Design the driving pulley of a robot's lift. It sits on a servo's 14 mm shaft, which points down from z 37 to z 7 above a base plate, with a key 5 mm wide; a motor stand's plate begins at z 29. An HTD belt of 5 mm pitch, 9 mm wide and centred at z 10.5, runs to a 48-tooth pulley that must turn 2.4 times slower and has a guiding flange under the belt only. The motor gives 1.27 N m, reverses often and holds a standing load, so the pulley must not creep along the shaft. It works in air, and 150 are needed a year.

A ratio of 2.4 to 48 teeth makes 20 teeth, with a tip diameter of 30.69 mm. At 1.27 N m the belt pulls only about 80 N, so 6061 is enough; it is turned from bar, its teeth are milled and it is anodised.

The teeth run from z 5 to 16, 1 mm beyond the belt at each side. The other pulley guides the belt below, so this one has a single flange above, 2 mm thick. The lower end stays open for the cutter that mills the gaps.

A 26 mm hub rises 10 mm above the flange and ends at z 28, just under the stand's plate. It gives the key more length and holds an M4 set screw, a quarter turn from the keyway, against creep. The keyway is broached right through. Between its floor and the tooth roots 3.8 mm of metal remains.

The part in build123d (millimetres):

```python
"""Motor pulley."""

import math
from functools import cache
from build123d import *

LEAD_IN = 0.5
LIFT_BELT_Z = 5
TOOTH_PITCH = 5
HTD, AT5 = (1.14, 2.2, 1.7), (1.22, 1.15, 1.5)  # pitch less tip diameter, depth of a gap, and the belt's back
HTD_GAP, AT5_GAP, AT5_FLANK = 3.2, 2.5, 25  # the AT5 gap is as narrow as the belt's tooth, and leaves no backlash
LIFT_TEETH = (48, 20)
LIFT_TEETH_L = 11
PULLEY_RIM = 2
MOTOR_KEYWAY = (14, 5, 2.3)


def radial(r, angle, z):
    """A site that points at the Z axis."""
    return Rot(0, 0, angle) * Location((r, 0, z), (0, 90, 0))


def tip_d(teeth, form=AT5):
    return round(teeth * TOOTH_PITCH / math.pi - form[0], 2)


def section(*corners):
    """Half section of a turned piece from (diameter, z) or (diameter, z, chamfer)."""
    spots, points = [Vector(c[0] / 2, c[1]) for c in corners], []
    for k, corner in enumerate(corners):
        beside = (spots[k - 1], spots[(k + 1) % len(spots)])
        points += [spots[k] + (other - spots[k]).normalized() * corner[2] for other in beside] if any(corner[2:]) else [spots[k]]
    with BuildSketch(Plane.XZ) as sketch:
        Polygon(*points, align=None)
    return sketch.sketch


def both_sides(half):
    """An outline that is symmetric about X, from its +y half."""
    return [(x, -y) for x, y in half] + half[::-1]


def level(z):
    return Plane.XY.offset(z)


@cache
def cutter(*steps):
    with BuildPart() as tool:
        revolve(section((0, steps[0][1]), *steps, (0, steps[-1][1])), Axis.Z)
    return tool.part


def sink(sites, *steps):
    tool = cutter(*steps)
    with Locations(*sites):
        add(tool, mode=Mode.SUBTRACT)


def tapped_through(sites, m, depth):
    sink(sites, (m, 0.2), (m, -depth))


def gap_outline(form):
    """A gap between a pulley's teeth; it points to -x from the tip circle."""
    depth = form[1]
    with BuildSketch() as sketch:
        if form == HTD:
            with Locations((HTD_GAP - depth, 0)):
                SlotOverall(2 * HTD_GAP, HTD_GAP)
        else:
            Polygon(*both_sides([(-depth, AT5_GAP / 2), (1, AT5_GAP / 2 + (depth + 1) * math.tan(math.radians(AT5_FLANK)))]), align=None)
    return sketch.sketch


def tooth_gaps(teeth, z, length, form=AT5):
    gap = gap_outline(form)
    with BuildSketch(level(z)) as gaps:
        with PolarLocations(tip_d(teeth, form) / 2, teeth):
            add(gap)
    extrude(gaps.sketch, length, mode=Mode.SUBTRACT)


def keyway(bore, width, depth, z0, z1):
    """DIN 6885 keyway through a hub."""
    with Locations((0, 0, z0)):
        Box(bore / 2 + depth, width, z1 - z0, align=(Align.MIN, Align.CENTER, Align.MIN), mode=Mode.SUBTRACT)


SCREW_PULLEY_TOP = LIFT_BELT_Z + LIFT_TEETH_L
MOTOR_HUB_D, MOTOR_SET_SCREW_Z = 26, SCREW_PULLEY_TOP + PULLEY_RIM + 5

tip, rim = tip_d(LIFT_TEETH[1], HTD), SCREW_PULLEY_TOP + PULLEY_RIM
with BuildPart() as pulley:
    revolve(section((14, LIFT_BELT_Z, 0.3), (tip, LIFT_BELT_Z), (tip, SCREW_PULLEY_TOP), (tip + 5, SCREW_PULLEY_TOP), (tip + 5, rim, 0.3), (MOTOR_HUB_D, rim),
                    (MOTOR_HUB_D, rim + 10, LEAD_IN), (14, rim + 10, 0.3)), Axis.Z)
    tooth_gaps(LIFT_TEETH[1], LIFT_BELT_Z, LIFT_TEETH_L, HTD)
    keyway(*MOTOR_KEYWAY, LIFT_BELT_Z, rim + 10)
    tapped_through([radial(MOTOR_HUB_D / 2, 90, MOTOR_SET_SCREW_Z)], 4, 7)

result = pulley.part
```
